A pair of these supports holds an FPV camera by its sides, in the bay between two 2 mm plates that posts keep 22.0 mm apart, held to 0.03 mm. For each support, both plates have two round-ended slots, 4.7 x 1.7 mm, centred 5 mm ahead of and 5 mm behind the datum, which is midway between the slots and at mid-height. The camera is 19 mm high and up to 10 mm deep, reaches up to 7 mm behind its M2 side screws, and must tilt up at least 25° with its lens looking out between two 4 mm posts, whose axes are 13.7 mm ahead of the datum. A propeller sweeps close by outside, so nothing bulky can stand there. The support must not rattle, and has no screws of its own to the frame. We need 6,000 a year.

The frame itself has to grip this part. I rout it from 1.5 mm phenolic laminate with two tabs at each end, 3.75 mm long. Their corners bear in the slots' round ends and centre the plate both ways. The shoulders between the tabs are 22.08 mm apart, so the closed frame pinches them. That height is held to 0.03 mm, which leaves at least 0.02 mm of pinch in the worst case. Round reliefs at the tab roots let the shoulders seat flat.

The pivot is 2.5 mm ahead of the datum, which brings the lens forward while the body swings behind the posts. A deep camera swings a corner at √(9.5² + 7²) = 11.8 mm, more than the 11 mm below mid-height, so the pivot is an upright slot with 1 mm of travel each way.

Arc slots at 5 mm radius, 45° each way, take a second screw above or below. It fits only with the pivot at mid-height.

The model, in CadQuery:

```python
"""Camera plate, drawn lying flat: x runs to the rear and y up from the datum."""

import math
import cadquery as cq

THIN_T = 1.5  # thickness of the sheet
BAY = 22.0  # clear height between main plate and top plate
STACK_HOLE = 2.2
FIT = 0.05  # play of a tab along its slot
TAB_PITCH = 10.0
SLOT_L = 4.7
SLOT_W = 1.7
CAMERA_PINCH = 0.08  # the shoulders between the tabs spring top plate and main plate apart by this, midway between their standoffs
CAMERA_H = BAY + CAMERA_PINCH
TAB_W = SLOT_L - SLOT_W + math.sqrt(SLOT_W**2 - THIN_T**2) - FIT  # a tab's four corners bear in the slot's round ends, which centre it both ways
TAB_H, TAB_R, RELIEF_D = 1.5, 0.4, 1.4  # height and lead-in of a tab, and the cutter's relief at its root
CAMERA_HALF, CAMERA_EDGE_Y, CAMERA_NECK_Y, CAMERA_R = 6.7, 6.0, 9.0, 2.0  # front and rear edges from the pivot, where they turn toward the tabs, and their corners
PIVOT_X = -2.5  # the lens looks out past the standoffs, and the body swings behind them
PIVOT_RISE = 1.0  # the pivot is a short upright slot: a body that reaches 6 or 7 behind its screws is set higher, to clear the main plate
TILT_R, TILT = 5.0, 45.0  # slots for a second screw above or below the pivot; the plate goes in either way up


def both_ends(corners):
    """Corners on the side of +y, after their mirror images."""
    return [*[(x, -y) for x, y in reversed(corners) if y], *corners]


def polar(r, angle, center=(0, 0)):
    """The point at a radius and an angle in degrees from a center."""
    a = math.radians(angle)
    return center[0] + r * math.cos(a), center[1] + r * math.sin(a)


shoulder, tip = CAMERA_H / 2, CAMERA_H / 2 + TAB_H
inner, outer = (TAB_PITCH - TAB_W) / 2, (TAB_PITCH + TAB_W) / 2
half = [(PIVOT_X + CAMERA_HALF, CAMERA_EDGE_Y), (outer, CAMERA_NECK_Y), (outer, tip),
        (-outer, tip), (-outer, CAMERA_NECK_Y), (PIVOT_X - CAMERA_HALF, CAMERA_EDGE_Y)]
plate = (
    cq.Workplane("XY")
    .polyline(both_ends(half)).close()
    .extrude(THIN_T)
    .edges("|Z").edges("not (>Y or <Y)").fillet(CAMERA_R)
)

# the gaps between the tabs, down to the shoulders
gap_y = (shoulder + tip) / 2
gaps = cq.Workplane("XY").pushPoints([(0, -gap_y), (0, gap_y)]).rect(2 * inner, TAB_H).extrude(THIN_T)
reliefs = (
    cq.Workplane("XY")
    .rarray(2 * inner - RELIEF_D, CAMERA_H, 2, 2)
    .circle(RELIEF_D / 2)
    .extrude(THIN_T)
)
plate = plate.cut(gaps).cut(reliefs)
plate = plate.edges("|Z").edges(">Y or <Y").fillet(TAB_R)

pivot = (
    cq.Workplane("XY")
    .center(PIVOT_X, 0)
    .slot2D(2 * PIVOT_RISE + STACK_HOLE, STACK_HOLE, 90)
    .extrude(THIN_T)
)

slot_r = STACK_HOLE / 2
start, end = 90 - TILT, 90 + TILT
tilt_slot = (
    cq.Workplane("XY", origin=(PIVOT_X, 0, 0))
    .moveTo(*polar(TILT_R + slot_r, start))
    .threePointArc(polar(TILT_R + slot_r, 90), polar(TILT_R + slot_r, end))
    .threePointArc(polar(slot_r, end + 90, polar(TILT_R, end)), polar(TILT_R - slot_r, end))
    .threePointArc(polar(TILT_R - slot_r, 90), polar(TILT_R - slot_r, start))
    .threePointArc(polar(slot_r, start - 90, polar(TILT_R, start)), polar(TILT_R + slot_r, start))
    .close()
    .extrude(THIN_T)
)

result = plate.cut(pivot).cut(tilt_slot).cut(tilt_slot.mirror("XZ"))
```
